Filter cartridges in a water purifier are changed by hand, without tools. The cap closes the top of the cartridge and carries both water connections.
- Datum: the tube's upper end. The tube is PP pipe, 80 mm outside and 70 mm bore.
- Two quick couplings push on from above, with 19 mm bodies whose undersides stand 22 mm above the datum. The inlet coupling takes a 12 mm plug, the outlet coupling a 10 mm plug, each 16 mm long. The outlet is on the axis.
- Each coupling seals on the plug's upper part. Its latch, a 1 mm plate centred 5 mm above the underside, reaches 0.8 mm into the plug.
- A PP riser, 10 mm outside, brings the water up from the bottom. It ends 18 mm above the datum and must be joined tightly.
- A 69 mm screen lies 5 mm inside the tube and must not rise.
- Pressure 6 bar; ultrapure water; no glue.
- Two per unit, 4,000 a year.

Tube and riser are PP, so the cap is PP too, and all three are spin-welded without glue. It is moulded as a 4 mm dome with a flange on the tube's edge and a 5 mm spigot in its bore. The 2.3 kN end force at 6 bar makes 2 MPa in that weld.

The outlet plug stands on the axis, directly over a 7 mm deep socket for the riser. The inlet plug is 24 mm to the side, which leaves 5 mm between the 19 mm couplings. The outlet's coupling cannot go over the 12 mm inlet plug, so the two cannot be swapped.

Each plug has a groove 1 mm deep for the latch. Pressure lifts the inlet coupling with 0.6 × 113 = 68 N, about 1.6 MPa at the groove's root. Two slides in the mould form only the grooves, so the sealing faces above them have no seam to leak along.

Six ribs under the dome hold the screen down.

The model, in build123d:

```python
"""Cartridge cap."""

import math
from functools import cache
from build123d import *

Y = Vector(0, 1, 0)
Z = Vector(0, 0, 1)
CORNERS = ((-1, -1), (1, -1), (1, 1), (-1, 1))
CARTRIDGE_D = 80
CARTRIDGE_WALL = 5
END_H = 22
END_WALL = 4
SPIGOT = 5
RISER_D = 10
INLET_OFF = 24
INLET_D = 12
PLUG_D = 10
PLUG_H = 16
LATCH_Z = 5
PLUGS = [(INLET_OFF, INLET_D), (0, PLUG_D)]  # the inlet's is the larger
BORE = CARTRIDGE_D - 2 * CARTRIDGE_WALL


def slope(degrees):
    return math.tan(math.radians(degrees))


def spun(*outline):
    """An outline of (r, z), turned about z."""
    return Solid.revolve(Face(Wire.make_polygon([(r, 0, z) for r, z in outline])), 360, Axis.Z)


def peg(at, way, d, length, draft=0):
    """A round peg or hole, which narrows by its draft."""
    plane = Plane(at, z_dir=way)
    return Solid.make_cone(d / 2, d / 2 - length * slope(draft), length, plane) if draft else Solid.make_cylinder(d / 2, length, plane)


def between(*outlines):
    """The body with straight sides through polygons."""
    return Solid.make_loft([Wire.make_polygon(points) for points in outlines], ruled=True)


def rib(at, way, thick, wide, long):
    """A flat rib or tab with draft; it is thick along the first axis of its plane."""
    plane = Plane(at, *way)
    return between(*([plane.from_local_coords((s * (thick / 2 - h * slope(0.8)), t * (wide / 2 - h * slope(0.8)), h))
                      for s, t in CORNERS] for h in (0, long)))


@cache
def end_dome(inset=0):
    """From the tube's end face."""
    r = BORE / 2 + 1 - 0.85 * inset
    with BuildPart() as dome:
        with BuildSketch(Plane.XZ):
            with BuildLine():
                arc = TangentArc((0, END_H - 1 - inset), (r, 3 - inset), tangent=(1, 0))
                low = -SPIGOT - inset if inset else 0
                Polyline(arc @ 1, (r + inset * slope(2), low), (0, low), arc @ 0)
            make_face()
        revolve(axis=Axis.Z)
    return dome.part


@cache
def cartridge_end():
    """A dome for 6 bar, with a flange and a spigot that are both welded, and six ribs that carry a screen."""
    r, outs = BORE / 2 - 0.02, [Y.rotate(Axis.Z, 60 * k) for k in range(6)]
    with BuildPart() as end:
        add([end_dome(), spun((0, -SPIGOT), (r - 0.1, -SPIGOT), (r, 0), (CARTRIDGE_D / 2, 0), (CARTRIDGE_D / 2 - 0.1, 3), (0, 3))])
        add(end_dome(END_WALL).cut(*(rib(out * 22 + Z * END_H, (out, -Z), 23, 2.2, END_H + SPIGOT) for out in outs)), mode=Mode.SUBTRACT)
    return end.part


@cache
def make_cartridge_cap():
    """Two plugs with latch grooves on shoulders; the middle one has the riser's socket below it."""
    floor = END_H - END_WALL
    with BuildPart() as cap:
        add(cartridge_end())
        add(peg((INLET_OFF, 0, 0), Z, 17, END_H, 1) - end_dome(END_WALL / 2))
        add(peg((0, 0, END_H), -Z, 15, 11, 1))
        for x, d in PLUGS:
            r = d / 2
            add(Pos(x, 0, END_H) * spun((0, 0), (r + 0.04, 0), (r, LATCH_Z - 1), (r - 1, LATCH_Z - 0.9), (r - 1, LATCH_Z + 0.9),
                                        (r, LATCH_Z + 1), (r - 0.08, PLUG_H - 2), (r - 0.8, PLUG_H), (0, PLUG_H)))
            add([peg((x, 0, floor), Z, d - 5, END_WALL + PLUG_H, 0.6), peg((x, 0, floor), -Z, RISER_D + 0.1, floor - 2, -0.6)], mode=Mode.SUBTRACT)
    return cap.part


result = make_cartridge_cap()
```
